On top of a router's beam, an energy chain feeds the moving carriage and needs a bed to lie in. Take the beam's mid-length as datum. Cables rise from a 110 mm hole in the beam at -890 mm and run to the chain's fixed end at +280; from there the chain's lower run can lie as far as +1,406. The chain is 120 mm wide and 62 high. Its side links are 104 mm apart inside, and its crossbars clear the floor by 4 mm. A steel anchor, 6.9 mm thick, stands on each side of its first link, with M5 threads 15 and 45 mm past the fixed end, 23 mm above the chain's underside. The beam's top wall is 10 mm thick and ends 1,360 mm from the datum. The returning chain passes 173 mm above it. 40 a year.

The chain needs a floor and two side walls, and its anchors need something to bolt to. One folded channel gives all of that. It is 3 mm DC01 sheet, laser-cut, folded and powder-coated.

The channel is 140.5 mm wide, so 134.5 mm inside takes the chain and both anchors, which measure 133.8 mm together. Powder coat adds 0.06 to 0.1 mm to each wall and folding strays by some 0.3 mm, so a channel of 134 mm inside could end up 0.3 mm too narrow, and its anchors would pinch the first link. The inside width at the anchors is held to 134.2 to 134.8 mm ahead of coating, which leaves 0.1 to 0.4 mm a side. Walls 45 mm high hold the anchors' screws and stay far below the returning run. It starts at -760, clear of the cable hole, and ends at +1,400, 40 mm past the beam, so that the lower run stays supported almost to its limit.

Eight M6 button screws, in pairs 80 mm apart, hold it to threads in the beam. Their heads are 3.3 mm high and lie between the side links, under the crossbars, with 0.7 mm to spare.

The part in build123d (millimetres):

```python
"""X tray."""

from build123d import *

UP, DOWN, RIGHT, LEFT, BACK, FRONT = (Vector(w) for w in ((0, 0, 1), (0, 0, -1), (1, 0, 0), (-1, 0, 0), (0, 1, 0), (0, -1, 0)))
BOTH = (-1, 1)
CUT = Mode.SUBTRACT


def row(count, pitch, middle=0):
    """Evenly spaced places about a middle."""
    return [middle + (k - (count - 1) / 2) * pitch for k in range(count)]


CLEAR = {3: 3.4, 4: 4.5, 5: 5.5, 6: 6.6, 8: 9, 10: 11, 12: 13.5, 16: 17.5}  # ISO 273 medium
CHAIN_H = 62
TRAY_T, TRAY_W, TRAY_H = 3, 140.5, 45  # 134.2 to 134.8 inside at the anchors, before coating
ANCHOR_BOLTS = [(15, -8), (45, -8)]
TRAY_BOLT = 40
X_TRAY_FROM, X_TRAY_TO, X_TRAY_BOLTS = -760, 1400, row(4, 670, 300)
X_CHAIN_FIXED = 280


def facing(point, way):
    """The place at a point whose z axis points that way."""
    across = RIGHT if abs(way.X) < 0.5 else BACK
    return Plane(point, x_dir=across - way * across.dot(way), z_dir=way).location


def on_z(z, spots):
    return [(x, y, z) for x, y in spots]


def bosses(points, way, d, length, mode=Mode.ADD):
    with Locations(*[facing(Vector(p) + way * length / 2, way) for p in points]):
        Cylinder(d / 2, length, mode=mode)


def holes(points, way, d, depth):
    """Plain holes into a face that looks that way."""
    bosses(points, -way, d, depth, CUT)


def folded_section(plane, points, t, r):
    """The section of a folded sheet, from the corners of its middle line."""
    with BuildSketch(plane) as section:
        with BuildLine():
            FilletPolyline(*points, radius=r + t / 2)
        trace(line_width=t)
    return section.sketch


def channel(w, h, t):
    """The middle line of a channel that stands on its web."""
    return [(-w / 2 + t / 2, h), (-w / 2 + t / 2, t / 2), (w / 2 - t / 2, t / 2), (w / 2 - t / 2, h)]


X_TRAY_SCREWS = [(x, s * TRAY_BOLT) for x in X_TRAY_BOLTS for s in BOTH]
start = X_TRAY_FROM
end = X_TRAY_TO
bolts = X_TRAY_SCREWS
anchor = X_CHAIN_FIXED

with BuildPart() as sheet:
    extrude(folded_section(Plane.YZ.offset(start), channel(TRAY_W, TRAY_H, TRAY_T), TRAY_T, 4), end - start, dir=RIGHT)
    holes(on_z(0, bolts), DOWN, CLEAR[6], TRAY_T)
    if anchor is not None:
        holes([(anchor + x, TRAY_W / 2, TRAY_T + CHAIN_H / 2 + z) for x, z in ANCHOR_BOLTS], BACK, CLEAR[5], TRAY_W)

result = sheet.part
```
